This rail carries a loose tray along one side of a table and ties two end frames together, its ends bearing on steel plates 584 mm apart. Measured down from its top edge, each end holds an 8 mm steel stud at 12.5 mm and another at 39.5 mm, reaching 58 and 36 mm into the rail. Each stud passes through a 12 mm steel cross dowel, 50 mm (upper) and 28 mm (lower) from the end, which extends 7 mm above and 12 mm below the stud's axis and holds a screw that the user turns from underneath. The legs are cut flat for 53 mm below the rail's top. Expect up to 250 N down, 28.5 Nm at an end and about 1,000 N of pull on a stud, in heated rooms. Yearly need: 1,000.

The studs pull along the grain, so solid teak works well, with the grain running lengthwise. The section is 52 x 20 mm, which puts the studs equally far from both edges. A 12.2 mm cross bore leaves 3.9 mm of wood on each side.

The rail is sawn and routed from planed board with 3 mm edge radii. Its ends stay square, because they are the faces that get clamped.

The cross bores come up from the underside, 46.5 and 19.5 mm deep, and their flat floors set the cross dowels level with the studs. The upper one leaves 5.5 mm below the top edge and passes 7.4 mm beyond the end of the lower stud's hole. All holes are 0.2 mm over the steel. The stud holes run 0.5 mm past the studs' tails, so that a slack stud cannot disappear into the rail.

The model, in CadQuery:

```python
"""Long rail. The origin is its middle: the ends are x = -LONG_L / 2 and LONG_L / 2, the top edge is z = LONG_H / 2."""

import cadquery as cq

LEG_SPAN = 610
LEG_D = 30
RAIL_T = 20
LONG_H = 52
LONG_R = 3
PLATE_SUNK = 2  # how deep the face of each steel plate lies in its leg
STUD_PITCH = 27
STUDS = (-(LONG_H - STUD_PITCH) / 2, -(LONG_H + STUD_PITCH) / 2)
STUD_D = 8
REACHES = (50, 28)  # from the rail's end to the cross dowels of the upper and the lower stud
STUD_TAIL = 8
TAIL_ROOM = 0.5  # from a stud's tail to the hole's floor, which stops a slack stud
FIT = 0.2  # studs and cross dowels are bright bar in drilled holes
CROSS_D = 12
CROSS_ABOVE = 7
LONG_L = LEG_SPAN - LEG_D + 2 * PLATE_SUNK
STUD_DEPTHS = [reach + STUD_TAIL + TAIL_ROOM for reach in REACHES]
CROSS_DEPTHS = [LONG_H + z + CROSS_ABOVE for z in STUDS]
DRAWS = [(end, n) for end in (-1, 1) for n in (0, 1)]  # the four studs of a long rail


def stud_mouth(end, n):
    """The hole for the upper (0) or lower (1) stud in one end of the long rail: z out of the hole, x downward."""
    return cq.Plane(origin=(end * LONG_L / 2, 0, LONG_H / 2 + STUDS[n]), xDir=(0, 0, -1), normal=(end, 0, 0))


def crossing(end, n):
    """Where that stud passes through its cross dowel."""
    return cq.Vector(end * (LONG_L / 2 - REACHES[n]), 0, LONG_H / 2 + STUDS[n])


part = (
    cq.Workplane("YZ")
    .rect(RAIL_T, LONG_H)
    .extrude(LONG_L / 2, both=True)
    .edges("|X")
    .fillet(LONG_R)
)
for end, n in DRAWS:
    cross_hole = (
        cq.Workplane("XY", origin=(crossing(end, n).x, 0, -LONG_H / 2))
        .circle((CROSS_D + FIT) / 2)
        .extrude(CROSS_DEPTHS[n])
    )
    stud_hole = cq.Workplane(stud_mouth(end, n)).circle((STUD_D + FIT) / 2).extrude(-STUD_DEPTHS[n])
    part = part.cut(cross_hole).cut(stud_hole)

result = part
```
